Shaft for a 400 W servo motor, 20,000 a year. Stations run rearward from the mounting face.

- Machine's hub: 14 h6, from -30 to -3.5, key 5 x 5 x 20.
- Front bearing: bore 15, from 0.5 to 11.5, held both ways.
- Rotor core with end rings: bore 16, from 18.5 to 79.5, pressed on from the rear. The core's inward key is 2.95 wide and reaches in to radius 7.1.
- Rear bearing: bore 12, from 86 to 94.
- Brake hub: bore 10 with a flat 4.14 from the axis, from 96 to 102.5, bonded.
- Seal lip: 8, near 131.
- Encoder hub: bore 7, from 135.3 to 149.5, with an axial M3 screw entering 4.5 mm and a 1.5 mm cross pin at 136.4, in line with the core's key.

Loads are 196 N sideways at -17.5, 68 N along the axis and 3.82 N m peak.

The core and the bearing, hubs and seal behind it go on from the rear, so the diameters fall toward the tail: 16.04, 15, 12.01, 9.92, 8 and 6.98. A single 19 mm collar, from 11.5 to 18.5, stops the front bearing on one side and the core's first ring on the other. A circlip groove 14.3 across holds the bearing's front.

That groove is the sharpest notch that the side load bends: 196 × 18 = 3,530 N mm on 287 mm³ is 12 MPa, low for C45. The shaft is turned from bar and its running seats are ground. Grinding needs a centre at both ends, and a plain M3 hole would leave the tail without one. So that hole has a 60° mouth, 4.2 mm across and 1 mm deep; the encoder hub's screw keeps 3.4 mm of thread.

The core's seat is 0.04 tight. Its 3 mm keyway runs out through the 15 mm relief behind, so the core's key can enter. Output key seat, keyway, brake flat and pin hole all face the same way and are cut in one set-up. The tail is tapped M3, 6 mm deep.

CAD program (build123d, mm):

```python
"""Shaft."""

import math
from build123d import *

PRESS = 0.04  # onto the seat of the rotor's core, whose knurl is drawn plain
JOURNAL = 0.01  # k5 in a bearing's bore
LEAD_IN = 0.3
PITCH = {2: 0.4, 2.5: 0.45, 3: 0.5}
FLANGE_L = 12
FRAME_L = 78
BRACKET_L = 4
HOUSING_L = 40
FRAME_AT = FLANGE_L
BRACKET_AT = FRAME_AT + FRAME_L
HOUSING_AT = BRACKET_AT + BRACKET_L
REAR_AT = HOUSING_AT + HOUSING_L
FRONT_BRG = (15, 35, 11, 21.4)
REAR_BRG = (12, 28, 8, 17.1)
FRONT_BRG_AT, REAR_BRG_AT = 0.5, 86
RETAINER_AT = FRONT_BRG_AT + FRONT_BRG[2]
CIRCLIP_GROOVE_D = 14.3
CIRCLIP_GROOVE_W = 1.1
PILOT_H = 3
HUB_ROOM = 0.5
SEAL_SHAFT_D = 8
TETHER_BOSS_H = 3.5
STACK_AT = 21
STACK_L = 56
STACK_END = STACK_AT + STACK_L
CORE_BORE = 16
TAB_W, TAB_R, TAB_PLAY = 2.95, 7.1, 0.05  # the core's inward key: width, radius that it reaches in to, and play in its keyway
BALANCE_T = 2.5
HUB_BORE = 10
HUB_L = 6.5
HUB_FLAT, HUB_PLAY = 4.1, 0.08  # a flat drives the hub; the play is filled with retaining compound
HUB_AT = 96
TETHER_AT, TETHER_T = REAR_AT + TETHER_BOSS_H, 0.3
ENCODER_AT = TETHER_AT + TETHER_T
TAIL_D, TAIL_DEPTH, TAIL_THREAD = 7, 11.7, 6
HUB_NOSE = 2.5
HUB_SLOT_L = 2.2
TAIL_PIN_D = 1.5
TAIL_PIN_AT = ENCODER_AT - HUB_NOSE + HUB_SLOT_L / 2
SHAFT_D = 14
SHAFT_OUT = 30
KEY_W = 5
KEY_L = 20
KEY_DEPTH = 3
KEY_FROM_END = 2.5
KEY_SEAT_W = KEY_W - 0.02  # N9
CENTRE_DEPTH = 2.5  # centre hole for grinding
TAIL_MOUTH_D = 4.2  # the tail's M3 hole opens at 60 degrees, as the other centre
KEY_AT = -SHAFT_OUT + KEY_FROM_END + KEY_L / 2
SHAFT_END = ENCODER_AT + TAIL_DEPTH
SHAFT_STEPS = [  # diameter, and the station at which it ends
    (SHAFT_D, -PILOT_H - HUB_ROOM),
    (FRONT_BRG[0] + JOURNAL, RETAINER_AT),
    (19, STACK_AT - BALANCE_T),
    (CORE_BORE + PRESS, STACK_END + BALANCE_T + 1),
    (15, REAR_BRG_AT),
    (REAR_BRG[0] + JOURNAL, HUB_AT),
    (HUB_BORE - HUB_PLAY, HUB_AT + HUB_L),
    (SEAL_SHAFT_D, REAR_AT + 0.5),
    (TAIL_D - 0.02, SHAFT_END),
]


def tan(degrees):
    return math.tan(math.radians(degrees))


def level(z, down=False):
    """A work plane across the axis at z."""
    return Plane((0, 0, z), x_dir=(1, 0, 0), z_dir=(0, 0, -1 if down else 1))


def half_section(points):
    """The sketch of a round piece, from its corners as (diameter, z)."""
    with BuildSketch(Plane.XZ) as sketch:
        with BuildLine():
            Polyline([(d / 2, z) for d, z in points], close=True)
        make_face()
    return sketch.sketch


def tap_hole(size, thread):
    """Sizes of a blind tapped hole, for CounterBoreHole: the drill runs two pitches past the thread."""
    return dict(radius=(size - PITCH[size]) / 2, counter_bore_radius=size / 2, counter_bore_depth=thread, depth=thread + 2 * PITCH[size])


def ring(outside, inside, length):
    with BuildPart() as part:
        with BuildSketch():
            Circle(outside / 2)
            Circle(inside / 2, mode=Mode.SUBTRACT)
        extrude(amount=length)
    return part.part


def shaft_profile():
    """Corners of the shaft as (diameter, station): each step has a lead-in, and a small step toward the tail is nothing else."""
    first, last = SHAFT_STEPS[0][0], SHAFT_STEPS[-1][0]
    corners = [(first - 2 * LEAD_IN, -SHAFT_OUT), (first, LEAD_IN - SHAFT_OUT)]
    for (d, z), (after, _) in zip(SHAFT_STEPS, SHAFT_STEPS[1:]):
        small, large, way = min(d, after), max(d, after), 1 if after > d else -1
        step = [(small, z), (large, z + way * 0.8)] if large - small < 1.2 and way < 0 else [(small, z), (large - 2 * LEAD_IN, z), (large, z + way * LEAD_IN)]
        corners += step[::way]
    return [*corners, (last, SHAFT_END - LEAD_IN), (last - 2 * LEAD_IN, SHAFT_END)]


with BuildPart() as part:
    centres = [(0, CENTRE_DEPTH - SHAFT_OUT), (2 * CENTRE_DEPTH * tan(30), -SHAFT_OUT)], [(TAIL_MOUTH_D, SHAFT_END), (0, SHAFT_END - TAIL_MOUTH_D / 2 / tan(30))]
    revolve(half_section([*centres[0], *shaft_profile(), *centres[1]]), Axis.Z)
    with Locations((0, 0, FRONT_BRG_AT - CIRCLIP_GROOVE_W)):
        add(ring(SHAFT_D + 2, CIRCLIP_GROOVE_D, CIRCLIP_GROOVE_W), mode=Mode.SUBTRACT)
    with BuildSketch(Plane.YZ.offset(SHAFT_D / 2)):
        with Locations((0, KEY_AT)):
            SlotOverall(KEY_L, KEY_SEAT_W, rotation=90)
    extrude(amount=-KEY_DEPTH, mode=Mode.SUBTRACT)
    with Locations((HUB_FLAT, 0, HUB_AT)):  # the flat that drives the brake's hub
        Box(2, HUB_BORE, HUB_L + 2, align=(Align.MIN, Align.CENTER, Align.MIN), mode=Mode.SUBTRACT)
    with BuildSketch(Plane.YZ.offset(TAB_R - 2 * TAB_PLAY)), Locations((0, (STACK_AT + REAR_BRG_AT) / 2)):  # the way of the core's key
        SlotCenterToCenter(REAR_BRG_AT - STACK_AT, TAB_W + TAB_PLAY, rotation=90)
    extrude(amount=KEY_DEPTH, mode=Mode.SUBTRACT)
    with Locations(Plane.YZ), Locations((0, TAIL_PIN_AT)):
        Hole(TAIL_PIN_D / 2, TAIL_D)
    with Locations(level(SHAFT_END)):
        CounterBoreHole(**tap_hole(3, TAIL_THREAD))

result = part.part
```
